An underwater motor is fixed by this piece behind the thin plastic fin of a boat's hull, and the same piece must serve the port and the starboard hull; 1,600 a year. From the motor's axis at its front face, with x forward and y outboard, the motor offers a flange 40 mm across with six M3 threads on a radius of 14.5 mm, the first pointing outboard, while the fin's upright trailing edge, some 23 mm thick with its corners rounded to a radius of 6 mm, stands at x 10, its flat inner side at y -9, and a 12 mm hole crosses it at x 40, coned out to 21 mm at the surface over a depth of 4.5 mm. One M6 bolt with a lock nut, running in a steel sleeve 8 mm across and sprung to 540 N from the outboard side, is all that may hold it against 60 N of thrust ahead or astern and 0.65 N m of torque, in salt water.

One bolt can't stop a piece from turning, so the fin's edge has to help. A 3.5 mm disc carries the motor on three screws. Ahead of it four ribs end 0.11 mm short of the trailing edge: 0.05 mm in the plane of the flat side, and 0.06 mm of draft up to where the fin's rounded corner ends. The outer ones stand 17 mm above and below the bolt's height and stop the mount from turning about it by more than 0.4°. Thrust ahead is taken first by the cone at the bolt, and by the ribs once the mount has given 0.11 mm.

A tongue 7.5 mm thick runs forward along the flat side to the bolt. A cone on it seats in the mouth of the hole, centres the mount, and takes the 60 N astern under the 540 N clamp. The motor's torque is about its own axis, where the ribs can't help. It would have to tip the tongue over its edge, 10 mm from the bolt, and 540 N x 10 mm = 5.4 N m holds it against 0.65 N m. A hexagon pocket, 10.3 mm across flats, holds the nut, so one hexagon key does the job.

Everything is symmetrical above and below the axis, so the piece turns over for the other hull and one tool serves both. It is injection moulded in PBT-GF30, which is stiff and stays true to size in water. Flutes in the tongue keep its sections thin.

The part in FreeCAD (millimetres):

```python
"""Motor mount."""

import FreeCAD as App
import Part
from FreeCAD import Vector
import math

FINE_DRAFT = 0.6
FIN_X = 144
KEEL_HOLE_R, KEEL_MOUTH = 6, 4.5
MOUNT_BOLT_X = 174
M3_CLEAR = 3.4
MOTOR_X = 134
MOTOR_Y = 9
MOTOR_D = 40
MOTOR_SCREWS = [(14.5 * math.cos(math.radians(a)), 14.5 * math.sin(math.radians(a))) for a in (0, 120, 240)]  # outboard, up
MOUNT_DISC, TONGUE_W = 3.5, 24
MOUNT_NUT_Y = 1
SLEEVE_D = 8


def tan(degrees):
    return math.tan(math.radians(degrees))


def prism(points, direction):
    """A closed polygon, extruded."""
    return Part.Face(Part.makePolygon(points + points[:1])).extrude(direction)


def rounded_polygon(corners, y, inset=0):
    """A wire at y through (x, z, corner radius), counter-clockwise in x and z, moved inward by inset."""
    points = [Vector(x, y, z) for x, z, r in corners]
    normals = []  # inward, of the side that leaves each corner
    for i, p in enumerate(points):
        d = (points[(i + 1) % len(points)] - p).normalize()
        normals.append(Vector(-d.z, 0, d.x))
    arcs, ends = [], []
    for i, p in enumerate(points):
        r = corners[i][2]
        before, after = normals[i - 1], normals[i]
        miter = (before + after) * (1 / (1 + before.dot(after)))
        if r:
            center = p + miter * r
            start, end = center - before * (r - inset), center - after * (r - inset)
            middle = center - miter * ((r - inset) / miter.Length)
            arcs.append(Part.Arc(start, middle, end).toShape())
        else:
            start = end = p + miter * inset
            arcs.append(None)
        ends.append((start, end))
    edges = []
    for i, arc in enumerate(arcs):
        if arc:
            edges.append(arc)
        edges.append(Part.LineSegment(ends[i][1], ends[(i + 1) % len(ends)][0]).toShape())
    return Part.Wire(edges)


def tapered(corners, y_start, y_end, taper):
    """A solid along y that narrows from y_start to y_end."""
    inset = abs(y_end - y_start) * tan(taper)
    return Part.makeLoft([rounded_polygon(corners, y_start), rounded_polygon(corners, y_end, inset)], True, True)


def head_reliefs():
    """Room for two of the motor screws' heads to pass the tongue."""
    return [Part.makeBox(14, 2.6, 5.2, Vector(MOUNT_DISC, -MOTOR_Y - 1.3, sz * TONGUE_W / 2 - 2.6)) for sz in (1, -1)]


def make_motor_mount():
    """Its own origin is on the motor's axis, at the motor's face; y runs outboard."""
    bolt_x, fin_x, wall_y = MOUNT_BOLT_X - MOTOR_X, FIN_X - MOTOR_X, -MOTOR_Y
    nut_y = MOUNT_NUT_Y - MOTOR_Y
    near, far = [(y, abs(y - wall_y) * tan(FINE_DRAFT)) for y in (-21, 21)]

    def drafted_block(face_x):
        return prism([Vector(x, y, -21) for x, y in (
            (0, near[0]), (face_x - near[1], near[0]), (face_x, wall_y), (face_x - far[1], far[0]), (0, far[0]))],
            Vector(0, 0, 42))

    ribs = []
    for z in (-17.2, -4.6, 4.6, 17.2):  # ribs that stop it from turning, at the fin's trailing edge
        rib = prism([Vector(1, y, h) for y, h in (
            (near[0], z - 1.05), (wall_y, z - 1.3), (far[0], z - 0.95),
            (far[0], z + 0.95), (wall_y, z + 1.3), (near[0], z + 1.05))],
            Vector(fin_x, 0, 0))
        ribs.append(rib.common(drafted_block(fin_x - 0.05)))
    mount = drafted_block(MOUNT_DISC).multiFuse(ribs)  # their tips, and the disc
    mount = mount.common(Part.makeCylinder(MOTOR_D / 2, 3 * fin_x, Vector(-1.5 * fin_x, 0, 0), Vector(1, 0, 0)))
    mount = mount.removeSplitter()

    tip_x = bolt_x + 10.6
    root_z = TONGUE_W / 2 - (TONGUE_W / 2 - 10.3) / tip_x  # half the tongue's width at x = 1
    tongue = tapered([(1, -root_z, 0), (tip_x, -10.3, 10.5), (tip_x, 10.3, 10.5), (1, root_z, 0)], wall_y, wall_y - 7.5, 6)
    mount = mount.fuse(tongue).removeSplitter()
    mount = mount.cut(head_reliefs())

    # cored from the inboard side
    flute = tapered([
        (MOUNT_DISC + 0.2, 1.2, 0), (31.3 + (35.6 - 31.3) * 1.2 / 7.7, 1.2, 0), (35.6, 7.7, 1),
        (12, 8.6, 1), (11, 7, 0), (MOUNT_DISC + 0.2, 7, 1)],
        wall_y - 12, wall_y - 12 + 9.2, FINE_DRAFT)
    mount = mount.cut([flute, flute.mirror(Vector(0, 0, 0), Vector(0, 0, 1))])

    # cone that seats in the mouth of the fin's hole
    outboard = Vector(0, 1, 0)
    seat_r = KEEL_HOLE_R + KEEL_MOUTH - 0.2
    base = Part.makeCylinder(seat_r, 1.2, Vector(bolt_x, wall_y - 1, 0), outboard)
    cone = Part.makeCone(seat_r, KEEL_HOLE_R + 0.5, KEEL_MOUTH - 0.7, Vector(bolt_x, wall_y + 0.2, 0), outboard)
    mount = mount.fuse(base.fuse(cone)).removeSplitter()
    mount = mount.cut(Part.makeCylinder(SLEEVE_D / 2 + 0.05, 30, Vector(bolt_x, wall_y - 15, 0), outboard))

    corner_r = 5.15 / math.cos(math.radians(30))
    nut = [(bolt_x + corner_r * math.cos(math.radians(a)), corner_r * math.sin(math.radians(a)), 0) for a in range(0, 360, 60)]
    mount = mount.cut(tapered(nut, wall_y - 7.5, nut_y, FINE_DRAFT))

    for y, z in MOTOR_SCREWS:
        mount = mount.cut(Part.makeCylinder(M3_CLEAR / 2, 10, Vector(MOUNT_DISC - 0.3 - 5, y, z), Vector(1, 0, 0)))
    return mount.removeSplitter()


result = make_motor_mount()
Part.show(result)
```
